- Job: close the wiring bay at the back of a servo motor, and carry the cap that covers its encoder.
- Datum: motor axis and joint face to the rear shield, z rearward, mm.
- Rear shield: rim 128.6 across its crowned sides, but 123.8 from left to right over the middle 48, where a recess 2.4 deep in each side runs out at the joint face; bay opening 117 across, with hollowed corners. Four M4 countersunk screws on a 133 circle, first at 31.5°. Two connector ribs enter the bay at the top, within 15 of the centre line.
- Wires in the bay rise to z = 2.1.
- Encoder: 36 diameter, passes through on the axis.
- Cap: joint at z = 13, 47 square, centred by a 43 diameter plug 5.5 long with its own O-ring; four M3 screws on a 37 square, reaching in 6.
- Dust-tight and proof against water jets, to IP65; the cap is removed for service.
- Yearly need: 20,000.

A thin shell with a raised square collar suits die casting, so the cover is A380 with its joints and bore machined.

The roof is a shallow dome, 8.5 high and 2.5 thick, which clears the wires. The collar rises to z = 13 and is bored 43 for the cap's plug, with a 30° lead-in so its O-ring isn't cut. The M3 holes would break through the roof, so bosses below keep them blind and watertight.

A 1.15 deep groove follows the bay's outline 1.7 outside it and takes a 1.5 cord. Small nibs narrow the groove to 1.35 in each straight, so the ring stays in place while the cover is turned over and fitted.

A 3.5 lip, turned to 115.6, leads the cover into the bay, and a 34 gap in it clears the connector ribs. The countersunk screws do the final centring.

The part in CadQuery (millimetres):

```python
"""Rear cover."""

import math
import cadquery as cq

FRAME = 130
HALF = FRAME / 2
CROWN_FLAT, CROWN_SLOPE, CROWN_BLEND = 22, 5, 60
LOBE, LOBE_EDGE, HOLLOW_R = 43, 1.5, 8
REAR_Z = 69
COVER_Z = 108
CAP_Z = 121
STOCK = 0.5
CORE_DRAFT = 2.5
PIN_DRAFT = 3
LEAD = 0.5
ROOT_R = 0.8
RAMP = LEAD * math.sqrt(3)  # length of a 30 degree lead-in for an O-ring
PITCH = {2: 0.4, 2.5: 0.45, 3: 0.5, 4: 0.7, 5: 0.8, 8: 1.25}
CLEAR = {2: 2.4, 2.5: 2.9, 3: 3.4, 4: 4.5, 5: 5.5}
DRILL_POINT = 140
GLAND_DEPTH = 1.15
CAP_REGISTER = 43
REAR_L, REAR_DRAFT = COVER_Z - REAR_Z, 1
BAY = 58.5
BAY_SIDE = 24
BAY_LOBE = 38.5
BAY_R = 4
BAY_BEND = 7
DOME_H, DOME_R, COVER_WALL = 8.5, 470, 2.5
COLLAR_W, COLLAR_CORNER, COLLAR_H = 47, 4, CAP_Z - COVER_Z
LIP_D, LIP_H, LIP_GAP = 115.6, 3.5, 34  # 0.7 under the cast bay at its tip; the countersunk screws centre the cover
COVER_SCREW = 4
COVER_CIRCLE = 133
COVER_ANGLE = 31.5
COVER_HEAD_H = 3.1
TRACK_OUT, TRACK_W, NIB_GAP, NIB_L = 1.7, 2, 1.35, 3.5  # the cover's O-ring groove, round the wiring bay; nibs in each straight keep the ring in it
CAP_FLANGE_T = 4
CAP_SCREW = 3
CAP_SCREW_L = 10
CAP_PITCH = 37
CAP_BOSS_D = 6.5
CAP_BOSS_H = 2.5


def tan(degrees):
    return math.tan(math.radians(degrees))


def polar(r, degrees):
    return r * math.cos(math.radians(degrees)), r * math.sin(math.radians(degrees))


def on_circle(diameter, first, count=4):
    return [polar(diameter / 2, first + k * 360 / count) for k in range(count)]


def turned(corners, degrees):
    c, s = polar(1, degrees)
    return [(x * c - y * s, x * s + y * c, *rest) for x, y, *rest in corners]


def four_times(quarter):
    """The corners (x, y, radius) of one quarter, repeated round the axis."""
    return [corner for k in range(4) for corner in turned(quarter, 90 * k)]


def bends(corners):
    """Each corner's point and radius, with the directions into and out of it."""
    points = [cq.Vector(x, y, 0) for x, y, _ in corners]
    found = []
    for k, p in enumerate(points):
        a = (p - points[k - 1]).normalized()
        b = (points[(k + 1) % len(points)] - p).normalized()
        found.append((p, corners[k][2], a, b))
    return found


def outline(corners, z=0.0):
    """A closed wire through corners (x, y, radius)."""
    up = cq.Vector(0, 0, z)
    arcs = []
    for p, r, a, b in bends(corners):
        half = a.getAngle(b) / 2
        reach = r * math.tan(half)
        middle = p + (b - a).normalized() * (r / math.cos(half) - r)
        arcs.append((p - a * reach + up, middle + up, p + b * reach + up))
    edges = []
    for k, (start, middle, end) in enumerate(arcs):
        edges.append(cq.Edge.makeLine(arcs[k - 1][2], start))
        if corners[k][2]:
            edges.append(cq.Edge.makeThreePointArc(start, middle, end))
    return cq.Wire.assembleEdges(edges)


def oblong(x0, x1, y0, y1, r=0.0):
    return [(x0, y0, r), (x1, y0, r), (x1, y1, r), (x0, y1, r)]


def inset(corners, by):
    """The same outline, which runs anticlockwise, drawn in all round."""
    drawn = []
    for p, r, a, b in bends(corners):
        q = p + cq.Vector(0, 0, 1).cross(a + b) * (by / (1 + a.dot(b)))
        drawn.append((q.x, q.y, r and r - math.copysign(1, a.cross(b).z) * by))
    return drawn


def drafted(corners, z0, z1, draft):
    """A prism from z0 that narrows toward z1."""
    narrow = inset(corners, abs(z1 - z0) * tan(draft))
    return cq.Workplane(obj=cq.Solid.makeLoft([outline(corners, z0), outline(narrow, z1)], True))


def revolved(corners):
    """A half section (radius, z), revolved about Z."""
    return cq.Workplane("XZ").polyline(corners).close().revolve(360, (0, 0, 0), (0, 1, 0))


def hole(d, depth, tapped=0.0):
    """A drilled hole from z = 0 along +Z; if tapped, d is the thread's size over that length."""
    core = d - PITCH[d] if tapped else d
    wall = [(d / 2, 0)]
    wall += [(d / 2, tapped), (core / 2, tapped)] if tapped else []
    return revolved([(0, 0), *wall, (core / 2, depth), (0, depth + core / 2 / tan(DRILL_POINT / 2))])


def tapped_for(d, reach):
    """Lengths of thread and of drilled hole for a screw that goes in by reach."""
    return reach + 2 * PITCH[d], reach + 4.5 * PITCH[d]


def blind_thread(d, reach):
    thread, drilled = tapped_for(d, reach)
    return hole(d, drilled, tapped=thread)


def downward(tool, x, y, z):
    return tool.rotate((0, 0, 0), (1, 0, 0), 180).translate((x, y, z))


def crown(x):
    return HALF - (x - CROWN_FLAT) * tan(CROWN_SLOPE)


BODY = four_times([(HALF, CROWN_FLAT, CROWN_BLEND), (crown(LOBE), LOBE, LOBE_EDGE), (LOBE, LOBE, HOLLOW_R), (LOBE, crown(LOBE), LOBE_EDGE), (CROWN_FLAT, HALF, CROWN_BLEND)])
BAY_CORNERS = four_times([(BAY, BAY_SIDE, BAY_R), (BAY_LOBE, BAY + BAY_SIDE - BAY_LOBE, BAY_BEND), (BAY_LOBE, BAY, BAY_R)])
REAR_TAPER = REAR_L * tan(REAR_DRAFT)
COVER_SCREWS = on_circle(COVER_CIRCLE, COVER_ANGLE)
CAP_SCREWS = on_circle(CAP_PITCH * math.sqrt(2), 45)
CAP_REACH = CAP_SCREW_L - CAP_FLANGE_T


def pin(d, depth):
    """The room that a drafted core pin leaves, from z = 0 along +Z."""
    body = revolved([(0, 0), (d / 2, 0), (d / 2 - depth * tan(PIN_DRAFT), depth), (0, depth)])
    return body.faces(">Z").edges().fillet(1)


REAR_RIM = inset(BODY, REAR_TAPER)
TRACK = inset(BAY_CORNERS, -TRACK_OUT)


def dome(top, radius, under=0.0):
    """The ball whose top is a dome at that height, or lies so far under it."""
    ball = cq.Workplane("XY").sphere(radius - under)
    return ball.rotate((0, 0, 0), (0, 1, 0), 90).translate((0, 0, top - radius))


def nib_places():
    """The middle of each straight of the cover's groove, with x along it, once for each side."""
    straights = [edge for edge in outline(TRACK).Edges() if edge.geomType() == "LINE"]
    return [
        cq.Location(cq.Plane(edge.positionAt(0.5), edge.tangentAt(0.5) * side, (0, 0, 1)))
        for edge in straights
        for side in (1, -1)
    ]


def nib():
    """What stays standing on one side where the groove narrows."""
    end, r, back = NIB_L / 2, TRACK_W / 2, (TRACK_W + 1) / 2
    angle = math.degrees(math.asin(NIB_GAP / 2 / r))
    tip_x, tip_y = polar(r, angle)
    mid_x, mid_y = polar(r, (angle + 90) / 2)
    return (
        cq.Workplane("XY")
        .moveTo(-end, back)
        .lineTo(-end, r)
        .threePointArc((mid_x - end, mid_y), (tip_x - end, tip_y))
        .lineTo(end - tip_x, tip_y)
        .threePointArc((end - mid_x, mid_y), (end, r))
        .lineTo(end, back)
        .close()
        .val()
    )


COLLAR_BORE = [(CAP_REGISTER / 2 + LEAD, COLLAR_H), (CAP_REGISTER / 2, COLLAR_H - RAMP), (CAP_REGISTER / 2, 0)]
COLLAR = oblong(-COLLAR_W / 2, COLLAR_W / 2, -COLLAR_W / 2, COLLAR_W / 2, COLLAR_CORNER)
SINK_D = 2.24 * COVER_SCREW  # ISO 10642 head


def cover_casting():
    """Parted at the joint face. The lip leads it into the wiring bay; its gap clears the connector ribs."""
    lip = LIP_D / 2 + STOCK
    inner = lip - COVER_WALL

    # The bosses are cut from the core after its edge is rounded, so their roots stay sharp.
    room = (
        revolved([(0, -STOCK), (inner, -STOCK), (inner - DOME_H / 2, DOME_H), (0, DOME_H)])
        .intersect(dome(DOME_H, DOME_R, COVER_WALL))
        .edges(">Z")
        .fillet(ROOT_R)
    )
    boss = pin(CAP_BOSS_D + 0.7, DOME_H - CAP_BOSS_H)
    for x, y in CAP_SCREWS:
        room = room.cut(downward(boss, x, y, DOME_H))

    rim = revolved([(inner, -STOCK), (inner + 0.4, -LIP_H), (lip - 0.7, -LIP_H), (lip - 0.2, LEAD - LIP_H), (lip, -STOCK)])
    gap = drafted(oblong(-LIP_GAP / 2, LIP_GAP / 2, lip - 10, lip + 0.6), -LIP_H, 0.3, 2 * PIN_DRAFT)
    return (
        drafted(REAR_RIM, -STOCK, DOME_H + 1, CORE_DRAFT)
        .intersect(dome(DOME_H, DOME_R))
        .union(drafted(inset(COLLAR, -0.3), DOME_H - COVER_WALL, COLLAR_H, CORE_DRAFT))
        .cut(room)
        .union(rim)
        .cut(gap)
    )


r = CLEAR[COVER_SCREW] / 2
joint = cq.Workplane("XY").workplane(offset=-LIP_H).circle(FRAME).circle(LIP_D / 2).extrude(LIP_H)
part = cover_casting().cut(joint).cut(revolved([(0, COLLAR_H), *COLLAR_BORE, (0, 0)]))

sink = revolved([(0, 0), (r, 0), (r, COVER_HEAD_H - SINK_D / 2 + r), (SINK_D / 2 + 2, COVER_HEAD_H + 2), (0, COVER_HEAD_H + 2)])
for x, y in COVER_SCREWS:
    part = part.cut(sink.translate((x, y, 0)))

groove = (
    cq.Sketch()
    .face(outline(inset(TRACK, -TRACK_W / 2)))
    .face(outline(inset(TRACK, TRACK_W / 2)), mode="s")
    .push(nib_places())
    .face(nib(), mode="s")
    .reset()
)
part = part.cut(cq.Workplane("XY").placeSketch(groove).extrude(GLAND_DEPTH))

thread = blind_thread(CAP_SCREW, CAP_REACH)
for x, y in CAP_SCREWS:
    part = part.cut(downward(thread, x, y, COLLAR_H))

result = part
```
